- The elbow link of a camera robot, between lower arm and turning forearm.
- Datum: elbow axis along z at x = y = 0. The forearm axis runs along x at y = 250, z = 0.
- Elbow reducer: seat z = 65, body 202, pilot 27, twelve M10 on 220.
- Elbow motor: face z = −5, 130 square, turned 30°, pilot 110, four M8 on 145, seal 40×56×8.
- Forearm reducer: face x = 343, body 122, eight M5 on 132.
- Forearm bearing: 125 outside, 18 wide, x = 476 to 494, floating.
- Stop pin: M16 at (147, 75), 21 kN.
- Harness clip: M6 at (−103, −28) in the face z = −55.
- Grease plugs: two M12 at (−39, 68) and (39, −68), face z = −5.
- Cable box: pad y = 138, M8 at x = 95 and 235, z = ±26; M6 at x = 81, 107 and 223, z = 0.
- Room: a motor beside the forearm axis, which slides to tension its belt, leaves 82 radius at its nearest.
- Load: 3.4 kN·m about the elbow. Weight counts. 25 a year.

Two crossing axes with seats on five sides make a casting the natural form, and weight at the end of a long lever makes it aluminium: A356 to T6, sand cast with one core, then milled.

A drum of 260 round the elbow axis leaves room outside the 220 bolt circle. A web between z = −5 and 30 parts motor from reducer and carries the shaft's seal.

The neck then narrows to about 82 by 90. It is hollow with walls of about 16, and the full 3.4 kN·m stresses it to roughly 45 MPa, about a quarter of the alloy's yield.

The barrel round the forearm axis is 158 at the reducer and 148 at the bearing, inside the neighbouring motor's 82 radius. The bearing's bore is 1 deeper than the bearing needs, so its outer ring can float.

Under the box pad 26 stays solid for the M8 threads. Outer walls draft 2° from a parting at z = 0.

The part in build123d (millimetres):

```python
"""Elbow housing."""

import math
from types import SimpleNamespace as Sizes
from build123d import *

FOREARM_RISE = 250
DRAFT, STOCK = 2, 3  # of the castings
MOTOR_130 = Sizes(flange=130, t=14, pcd=145, bolt=8, pilot=110, shaft=24, reach=45, key=(8, 3), stator=125, brake=42, encoder=30, rotor=74, plug=34, tap=8)
REDUCER_3 = Sizes(flange=238, t=20, body=202, pilot=27, h=80, out=170, case=(12, 220, 10), drive=(12, 130, 12), bore=41, ratio=141)
WAVE_4 = Sizes(flange=142, t=15, body=122, h=50, out=100, case=(8, 132, 5), drive=(8, 64, 6), ratio=50)
NEAR_FACE, SEAT_Z, MOTOR_Z, WEB_Z = -55, 65, -5, 30  # heights along z: the outer face on the motor's side, the reducer's seat, the motor's seat, and the web's face toward the reducer
PLUG_SPOT = 24
ELBOW_R, NECK_HALF = 130, 45
NECK = [(0, 0, 120), (88, -22, 70), (400, -148, -222), (420, 160, 55), (440, 230, 30), (372, 230, 22), (330, 170, -20), (262, 253, -120), (40, 103, 30)]
NECK_WALL = 16
HUB_NOSE = (196, 80, 14)  # the hub runs out into the neck as a wedge
MOTOR_3_TURN, PLUGS_3_R = 30, 78  # the grease plugs lie beside the motor
BARREL_X, BARREL_R, BARREL_CORE = (343, 505), (79, 74), 116
ELBOW_DOG = (147, 75)
BOX_PAD, BOX_SCREWS = (70, 255, 138), [(x, z) for x in (95, 235) for z in (-26, 26)]
JUNCTION = Sizes(size=(100, 64, 54), at=(165, 0))  # 11 two-deck terminals of 5.2 and 10 three-deck ones of 3.5
ELBOW_EARTH_AT = (81, 0)
CLIP = Sizes(angle=195, screw=107, r=160, lift=15)  # it keeps the harness's loop behind the elbow
PAN_BEARING, PAN_SHOULDER, PAN_FLOAT = (90, 125, 18), 494, 1  # 61918-2RS; its outer ring floats, for the forearm reducer locates the forearm
CUT = Mode.SUBTRACT
LOW = (Align.CENTER, Align.CENTER, Align.MIN)
UPRIGHT = Plane((0, 0, 0), (1, 0, 0), (0, 1, 0))  # square to a link's y
AXIS_4 = Plane((0, FOREARM_RISE, 0), (0, 1, 0), (1, 0, 0))  # in the elbow housing


def polar(r, angle, centre=(0, 0)):
    return centre[0] + r * math.cos(math.radians(angle)), centre[1] + r * math.sin(math.radians(angle))


def ring(pattern, centre=(0, 0), start=None):
    """The points of a bolt circle (count, diameter, ...); the first lies half a step from x."""
    count, pcd = pattern[:2]
    return [polar(pcd / 2, (180 / count if start is None else start) + 360 / count * k, centre) for k in range(count)]


def corners(x, y, centre=(0, 0)):
    return [(centre[0] + sx * x, centre[1] + sy * y) for sx, sy in ((1, 1), (-1, 1), (-1, -1), (1, -1))]


def outline(points):
    """A face through corners (x, y) or (x, y, radius)."""
    runs = []
    for before, p, after in zip([points[-1], *points], points, [*points[1:], points[0]]):
        at, r = Vector(p[:2]), p[2] if len(p) > 2 else 0
        a, b = (Vector(before[:2]) - at).normalized(), (Vector(after[:2]) - at).normalized()
        half = math.radians(a.get_angle(b)) / 2
        runs.append((at + a * r / math.tan(half), at + (a + b).normalized() * (r / math.sin(half) - r), at + b * r / math.tan(half)) if r else (at,))
    return chain(runs)


def hull(circles, grow=0):
    """A face round circles (x, y, radius), anticlockwise, joined by tangents; a negative radius is a hollow."""
    circles, normals, runs = [(x, y, r + grow) for x, y, r in circles], [], []
    for (x0, y0, r0), (x1, y1, r1) in zip(circles, [*circles[1:], circles[0]]):
        normals.append(math.degrees(math.atan2(y1 - y0, x1 - x0) - math.acos((r0 - r1) / math.hypot(x1 - x0, y1 - y0))))
    for (x, y, r), a, b in zip(circles, [normals[-1], *normals], normals):
        sweep = (b - a) % 360 if r > 0 else -((a - b) % 360)
        runs.append([Vector(polar(r, a + sweep * f, (x, y))) for f in (0, 0.5, 1)])
    return chain(runs)


def chain(runs):
    """A face from corners and three-point arcs, with straight lines between them."""
    edges = []
    for run, after in zip(runs, [*runs[1:], runs[0]]):
        edges += [Edge.make_three_point_arc(*run)] if len(run) == 3 else []
        edges += [Edge.make_line(run[-1], after[0])] if (after[0] - run[-1]).length > 1e-6 else []
    face = Face(Wire(edges))
    return face if face.normal_at().Z > 0 else -face


def rounded(w, h, r, centre=(0, 0), turn=0):
    return Pos(*centre) * Rot(0, 0, turn) * outline([(*p, r) for p in corners(w / 2, h / 2)])


def disc(d, centre=(0, 0)):
    return Pos(*centre) * Face(Wire.make_circle(d / 2))


def block(x, y, z, mode=Mode.ADD):
    with Locations((sum(x) / 2, sum(y) / 2, sum(z) / 2)):
        Box(abs(x[1] - x[0]), abs(y[1] - y[0]), abs(z[1] - z[0]), mode=mode)


def rod(d, z0, z1, at=((0, 0),), plane=Plane.XY, mode=Mode.ADD):
    with Locations(*[plane.location * Pos(*p, min(z0, z1)) for p in at]):
        Cylinder(d / 2, abs(z1 - z0), align=LOW, mode=mode)


def bore(d, z0, z1, at=((0, 0),), plane=Plane.XY):
    rod(d, z0, z1, at, plane, CUT)


def prism(face, z0, z1, plane=Plane.XY, mode=Mode.ADD, taper=0):
    """Extrudes a face from the height z0 to z1; with a taper it narrows on its way."""
    extrude(plane.location * Pos(0, 0, z0) * (face if z1 > z0 else -face), amount=abs(z1 - z0), taper=taper, mode=mode)


def turned(profile, plane=Plane.XY, at=(0, 0), mode=Mode.ADD):
    """Revolves a profile of (radius, height) about the plane's normal."""
    place = plane.location * Pos(*at)
    revolve(place * Plane.XZ.location * outline(profile), Axis(place), mode=mode)


def lead_in(d, z, way, at=(0, 0), plane=Plane.XY, size=0.5):
    """The chamfer at the mouth of a bore; way is 1 if the mouth looks along the plane's normal."""
    turned([(0, z), (d / 2 + size, z), (d / 2, z - way * size), (0, z - way * size)], plane, at, CUT)


def blend(builder, radius):
    """Rounds the seam where the last body ran into the casting."""
    fillet(sorted(builder.edges(Select.NEW), key=lambda e: [round(v) for v in e @ 0.5][::-1]), radius)


def drafted(face, z0, z1, edge=0, plane=Plane.XY, parting=0, draft=DRAFT):
    """A cast body: the face at the parting, drafted to both sides, its edges rounded."""
    with BuildPart(mode=Mode.PRIVATE) as body:
        for z in (z0, z1):
            if z != parting:
                prism(face, parting, z, taper=draft)
        if edge:
            fillet([e for e in body.edges() if abs(e.center().Z - parting) > 1 and e.bounding_box().size.Z < 0.01], edge)
    return plane.location * body.part


def ridged(profile, plane, pull):
    """A cast round whose axis lies in the parting: its ends are drafted from there. pull is 0 or 1, the plane's x or y."""
    r, low, high = max(p[0] for p in profile) + 1, min(p[1] for p in profile), max(p[1] for p in profile)
    fall = r * math.tan(math.radians(1.2))
    with BuildPart(mode=Mode.PRIVATE) as body:
        turned(profile)
        prism(outline([(-r, low + fall), (0, low + 0.01), (r, low + fall), (r, high - fall), (0, high - 0.01), (-r, high - fall)]), -r, r, (Plane.XZ, Plane.YZ)[pull], Mode.INTERSECT)
    return plane.location * body.part


def ears(module, at):
    """Where an electrical unit is screwed down."""
    return [(at[0], at[1] + side * (module.size[0] / 2 + 8)) for side in (-1, 1)]


SEAL_130 = (40, 56, 8)


def motor_seat(m, seal, z, way, at, plane=Plane.XY, turn=0, through=45, hole=None):
    """Pilot, seal seat and tapped holes for a motor whose shaft points along way."""
    bore(m.pilot, z, z + way * 5, [at], plane)
    lead_in(m.pilot, z, -way, at, plane)
    bore(seal[1], z, z + way * (6 + seal[2]), [at], plane)
    bore(hole or seal[1] - 8, z, z + way * through, [at], plane)
    bore(m.bolt, z, z + way * 2.2 * m.bolt, ring((4, m.pcd), at, 45 + turn), plane)


def reducer_seat(r, at):
    bore(r.body, SEAT_Z - r.pilot - 1, SEAT_Z, [at])
    lead_in(r.body, SEAT_Z, 1, at, size=1)
    bore(r.case[2], SEAT_Z, SEAT_Z - 2.2 * r.case[2], ring(r.case, at))


MOTOR_3_SEAT = rounded(MOTOR_130.flange + 4, MOTOR_130.flange + 4, 12, turn=MOTOR_3_TURN)
JUNCTION_SCREWS = [(JUNCTION.at[0] + y, JUNCTION.at[1]) for _, y in ears(JUNCTION, (0, 0))]
PLUGS_3 = ring((2, 2 * PLUGS_3_R), start=MOTOR_3_TURN + 90)
ELBOW_STOP = hull([(*ELBOW_DOG, 22), (100, 50, 26)])
CLIP_SCREW = polar(CLIP.screw, CLIP.angle)


def elbow_blank():
    (x0, x1), (r0, r1) = BARREL_X, BARREL_R
    with BuildPart() as p:
        add(drafted(hull(NECK), -NECK_HALF, NECK_HALF, 16))
        turned([(0, NEAR_FACE), (ELBOW_R - 2, NEAR_FACE, 12), (ELBOW_R, 0), (ELBOW_R - 2.5, SEAT_Z + STOCK, 4), (0, SEAT_Z + STOCK)])
        blend(p, 8)
        add(ridged([(0, x0 - 4), (r0, x0 - 4), (r0, x0 + 40, 200), (r1, x0 + 80, 200), (r1, x1 + 4), (0, x1 + 4)], AXIS_4, 1))
        blend(p, 8)
        add(drafted(hull([(0, 0, ELBOW_R - 18), HUB_NOSE]), NEAR_FACE + 1, -35, 3, parting=-35))
        add(drafted(ELBOW_STOP, 0, SEAT_Z + STOCK, 3))
        add(drafted(rounded(BOX_PAD[1] - BOX_PAD[0], 40, 5, (sum(BOX_PAD[:2]) / 2, BOX_PAD[2] - 16)), -40, 40, 2))
        prism(rounded(188, 188, 52, turn=MOTOR_3_TURN / 2), NEAR_FACE, MOTOR_Z - STOCK, mode=CUT, taper=DRAFT)
        prism(disc(REDUCER_3.body - 2 * STOCK), SEAT_Z + STOCK, WEB_Z, mode=CUT, taper=DRAFT)
    return p.part


def elbow_room():
    with BuildPart() as p:
        prism(hull(NECK, -NECK_WALL), NECK_WALL - NECK_HALF, WEB_Z)
        bore(2 * ELBOW_R - 14, -NECK_HALF, NECK_HALF)
        block((0, BOX_PAD[1]), (BOX_PAD[2] - 26, BOX_PAD[2]), (-NECK_HALF, NECK_HALF), CUT)
        rod(BARREL_CORE, BARREL_X[0] - 10, BARREL_X[1] + 10, plane=AXIS_4)
    return p.part


x0, x1 = BARREL_X
with BuildPart() as p:
    add(elbow_blank())
    add(elbow_room(), mode=CUT)
    block((-150, 200), (-150, 150), (SEAT_Z, SEAT_Z + 10), CUT)
    block((BOX_PAD[0] - 2, BOX_PAD[1] + 2), (BOX_PAD[2], BOX_PAD[2] + 10), (-50, 50), CUT)
    bore(2 * BARREL_R[0] + 2, x0 - 10, x0, plane=AXIS_4)
    bore(2 * BARREL_R[0] + 2, x1, x1 + 10, plane=AXIS_4)
    prism(MOTOR_3_SEAT, MOTOR_Z - 6, MOTOR_Z, mode=CUT)
    motor_seat(MOTOR_130, SEAL_130, MOTOR_Z, 1, (0, 0), turn=MOTOR_3_TURN)
    reducer_seat(REDUCER_3, (0, 0))
    bore(PLUG_SPOT, MOTOR_Z - 6, MOTOR_Z, PLUGS_3)
    bore(12, MOTOR_Z, WEB_Z, PLUGS_3)
    bore(16, SEAT_Z, SEAT_Z - 30, [ELBOW_DOG])
    bore(6, NEAR_FACE, NEAR_FACE + 17, [CLIP_SCREW])
    bore(8, BOX_PAD[2], BOX_PAD[2] - 20, BOX_SCREWS, UPRIGHT)
    bore(6, BOX_PAD[2], BOX_PAD[2] - 17, [*JUNCTION_SCREWS, ELBOW_EARTH_AT], UPRIGHT)
    bore(WAVE_4.body, x0, x0 + 11, plane=AXIS_4)
    lead_in(WAVE_4.body, x0, -1, plane=AXIS_4)
    bore(5, x0, x0 + 16, ring(WAVE_4.case), AXIS_4)
    bore(PAN_BEARING[1], x1, PAN_SHOULDER - PAN_BEARING[2] - PAN_FLOAT, plane=AXIS_4)
    lead_in(PAN_BEARING[1], x1, 1, plane=AXIS_4, size=1)

result = p.part
```
